We need the moving index and middle finger of a prosthetic hand, 1,000 a year, at low cost. Datum: middle of the wrist face; x to the fingers, y to the little finger, z to the back of the hand.

- Knuckle: x 70, z 21. Two 7 × 4 mm bushes enter from y −21.7 and 7.5. Swing 30°.
- Spring drawbar, 8 mm wide, centred on y −13.4. It hangs at x 78, z 5.5 on a pin 4 mm thick up to y −9.2, then 5 mm, and pulls toward the wrist with 362 N. Its spring and the spring's anchor, up to 16 mm wide, lie behind it on the same line and reach x 73.
- Link, 3 mm thick, centred on y 1.5, on a 4 × 12 mm pin at x 65, z 5. It pushes with up to 1,400 N on a 16.4 mm lever, either finger blocked.
- Fingertips, inside soft pads: z −43.5, x 123.5 (index) and 126. The glove leaves each a round room 13 mm across, 10 at the tips, centred on y −22.5 at the root to −19 at the tip (index) and on y −3 (middle finger).
- On either tip: 50 N sideways, 100 N opening.

The link's 1,400 N on a 16.4 mm lever sends up to 23 N m to whichever finger is blocked. One moulding in polyarylamide with 50% glass passes it on without a joint and needs a single mould. The index blocked alone is the weak spot, and sets the material: an estimated 133 MPa, where conditioned PA6-GF30 bears 110 and could break, at 21% over its strength. The polyarylamide bears over 200 MPa even when damp, half as much again as it must. It costs more than nylon, weighs 26 g here instead of 22, and needs a mould heated to 120–140 °C to crystallise.

The link works in a slot of the middle finger's root, so that root runs in one piece from the knuckle to both eyes. A tubular bridge passes the moment on to the index and meets both blades in 3 mm fillets. 

Side knocks bend the blades across their width, so they use what the glove allows: about 9 mm for the index, 8.5 mm for the middle finger. Each has one groove from outside, without cross ribs, so that no weld line lies in it.

Slides form the gap between the fingers and the link's 3.3 mm slot; both draw toward the palm. The bores are reamed in line.

CAD program (CadQuery, mm):

```python
"""Finger carrier. Index and middle finger in one piece, with an eye for the spring and a fork for the link.
Moulded in polyarylamide with 50% glass; PA6-GF30 is too weak for the link's force on the index alone."""

import math
import cadquery as cq

DRAFT = 1
RIB_DRAFT = 0.6
FLOOR_R = 0.8
WRIST_D = 50.8
PARTING = 1.5  # y of the link's middle plane
KNUCKLE = (70, 21)
SPRING_EYE = (78, 5.5)
FINGER_EYE = (65, 5)
PIVOT_D = 5
PIN_D = 4
PIN_L = 12
PRESS = 0.02
BUSH_D = 7
SLOT_W = 3.3
FORK_Y = (PARTING - PIN_L / 2, PARTING + PIN_L / 2)
INDEX_Y, MIDDLE_Y = (-21.7, -17.5), (FORK_Y[0], -0.4)
CARRIER_PARTING, CARRIER_DEPTH, SLOT_TOP, SLOT_R = -11, 20, 13, 1.2
INDEX_PLAN = ([(40, INDEX_Y[1]), (103, -17.2), (122, -16.6), (150, -16.6)],
              [(40, INDEX_Y[0]), (78.5, INDEX_Y[0]), (87, -26.4), (104, -26.4), (114, -25), (123, -22.6), (150, -20)])
MIDDLE_PLAN = ([(40, FORK_Y[0]), (70, FORK_Y[0]), (103, -7.2), (114, -6.6), (128, -5.5), (150, -5.4)],
               [(40, FORK_Y[1]), (75, FORK_Y[1]), (88, 1.5), (110, 1.5), (128, 0.5), (150, -0.4)])
INDEX_TIP, MIDDLE_TIP, TIP_R = (123.5, -43.5), (126.2, -43.5), 2.5
CARRIER_BACK = [(87, 6.3, 16), (*KNUCKLE, 5.6)]
INDEX_BLADE = [*CARRIER_BACK, (64.6, 7.7, -8.5), (*SPRING_EYE, 4.2), (90.5, 0.6, -8.6), (96.5, -13.5, -16), (104.5, -28, -15), (*INDEX_TIP, TIP_R),
               (111.2, -26.5, 15.1), (103.3, -6.5, 15.4)]
MIDDLE_BLADE = [*CARRIER_BACK, (*FINGER_EYE, 4.7), (*SPRING_EYE, 4.6), (90.5, -0.5, -8.3), (98.6, -13, -16), (107.8, -29, -15), (*MIDDLE_TIP, TIP_R),
                (115, -27.5, 15.1), (106.7, -4.7, 15.2)]
BRIDGE, BRIDGE_R, BRIDGE_EYE = [(74.6, 40), (75, 13.8), (83, 11.7), (87.5, 11.7), (96, 40)], 3, (80.5, 18.4)
BRIDGE_CORE = [(*BRIDGE_EYE, 2.3), (84.5, 17.3, 1.5)]
SPOT_END = (84, -1)  # the spot faces run out square to the blades' edges, and leave no spur against the glove
INDEX_POCKETS = [(INDEX_Y[0], [(*SPRING_EYE, 7.5), (*SPOT_END, 7.5)]),
                 (-22.2, [(*BRIDGE_EYE, 3.4), (85, 14.6, 1.7), (89, -2.8, -16), (99, -10.3, -15), (121, -19, 0.9), (99.5, -9, 16.5), (87, 1.5, 16.5)])]
MIDDLE_POCKETS = [(MIDDLE_Y[1], [(*SPRING_EYE, 6.5), (*SPOT_END, 6.5)]),
                  (-1.7, [(*BRIDGE_EYE, 3.4), (77.3, 16.8, 1.7), (85.8, 13.2, 1.9), (90, -4.4, -16), (102, -9.5, -15), (125, -20, 1), (103, -8.3, 17),
                          (87, 1.5, 16.5)])]
SPRING_Y = -13.4


def polar(radius, angle):
    return radius * math.cos(math.radians(angle)), radius * math.sin(math.radians(angle))


def slope(angle):
    return math.tan(math.radians(angle))


def spot(pair, y):
    return cq.Vector(pair[0], y, pair[1])


def heading(a, b):
    return math.degrees(math.atan2(b[1] - a[1], b[0] - a[0]))


def tangent(a, b):
    """Where a line leaves circle a and meets circle b; a circle of positive radius lies to its left."""
    out = heading(a, b) - 90 - math.degrees(math.asin((b[2] - a[2]) / math.dist(a[:2], b[:2])))
    return [(x + polar(r, out)[0], z + polar(r, out)[1]) for x, z, r in (a, b)]


def loft(wires):
    return cq.Workplane(obj=cq.Solid.makeLoft(wires, True))


def belt(circles, y):
    """The outline that runs anticlockwise round a row of circles; a negative radius makes it hollow there."""
    runs = [[spot(p, y) for p in tangent(a, b)] for a, b in zip(circles, [*circles[1:], circles[0]])]
    edges = []
    for (a, b), (c, _) in zip(runs, [*runs[1:], runs[0]]):
        edges += [cq.Edge.makeLine(a, b), cq.Edge.makeTangentArc(b, b - a, c)]
    return cq.Wire.assembleEdges(edges)


def drafted(circles, y0, y1, draft=DRAFT):
    """A prism across the hand that has the circles' outline at y0 and narrows toward y1; a negative draft widens it."""
    less = abs(y1 - y0) * slope(draft)
    return loft([belt(circles, y0), belt([(x, z, r - less) for x, z, r in circles], y1)])


def pocket(circles, y0, y1):
    """A drafted prism whose narrow end, the pocket's floor, is rounded."""
    return drafted(circles, y0, y1).faces(">Y" if y1 > y0 else "<Y").edges().fillet(FLOOR_R)


def bore(pair, d, y0, y1):
    return cq.Workplane("XZ", origin=(pair[0], y1, pair[1])).circle(d / 2).extrude(y1 - y0)


def wedge(outline, y0, y1, z, way):
    """The room of a slide: y0 to y1 wide at height z, and wider in the way that it is drawn."""
    def side(y, out):
        return cq.Wire.makePolygon([cq.Vector(x, y + out * (h - z) * way * slope(RIB_DRAFT), h) for x, h in outline], close=True)
    return loft([side(y0, -1), side(y1, 1)])


def finger_gap():
    """The room between the two blades, wider toward the palm."""
    def plan(z):
        more = (KNUCKLE[1] - z) * slope(RIB_DRAFT)
        points = [*((x, y - more, z) for x, y in INDEX_PLAN[0]), *((x, y + more, z) for x, y in MIDDLE_PLAN[0][::-1])]
        return cq.Wire.makePolygon([cq.Vector(*p) for p in points], close=True)
    return loft([plan(-70), plan(35)])


def carrier_slides():
    """The room between the fingers, less the bridge, and the link's slot; both draw toward the palm."""
    bridge = (
        cq.Workplane("XZ")
        .polyline(BRIDGE).close()
        .extrude(WRIST_D)
        .edges("|Y").edges("not >Z").fillet(BRIDGE_R)
    )
    gap = (
        finger_gap()
        .cut(bridge)
        .edges("not |Y")
        .edges(cq.selectors.BoxSelector((74, -20, 11), (97, 0, 34)))
        .fillet(BRIDGE_R)
    )
    slot = (
        wedge([(57, -55), (77.5, -55), (76.5, SLOT_TOP), (58, SLOT_TOP)], PARTING - SLOT_W / 2, PARTING + SLOT_W / 2, SLOT_TOP, -1)
        .faces(">Z").edges("|X").fillet(SLOT_R)
    )
    return gap, slot


def finger_blade(outline, plan):
    """A blade with this outline, from the carrier's parting to its outer side; its inner side is left for the slide to form."""
    outer = plan[1]
    way = math.copysign(1, outer[0][1] - CARRIER_PARTING)
    room = (
        cq.Workplane("XY", origin=(0, 0, -100))
        .polyline([*outer, (outer[-1][0], CARRIER_PARTING - way), (outer[0][0], CARRIER_PARTING - way)]).close()
        .extrude(200)
    )
    return drafted(outline, CARRIER_PARTING, CARRIER_PARTING + way * CARRIER_DEPTH, RIB_DRAFT).intersect(room)


def carrier_moulding():
    carrier = finger_blade(INDEX_BLADE, INDEX_PLAN).union(finger_blade(MIDDLE_BLADE, MIDDLE_PLAN))
    for slide in carrier_slides():
        carrier = carrier.cut(slide)
    for way, pockets in ((-1, INDEX_POCKETS), (1, MIDDLE_POCKETS)):
        side = CARRIER_PARTING + way * CARRIER_DEPTH
        for floor, outline in pockets:
            carrier = carrier.cut(pocket(outline, side, floor))
        carrier = carrier.cut(drafted(BRIDGE_CORE, CARRIER_PARTING, side, -RIB_DRAFT))
    return carrier


result = (
    carrier_moulding()
    .cut(bore(KNUCKLE, BUSH_D, INDEX_Y[0], FORK_Y[1]))
    .cut(bore(SPRING_EYE, PIN_D - PRESS, INDEX_Y[0], SPRING_Y))
    .cut(bore(SPRING_EYE, PIVOT_D - PRESS, SPRING_Y, FORK_Y[1]))
    .cut(bore(FINGER_EYE, PIN_D - PRESS, FORK_Y[0], FORK_Y[1]))
)
```
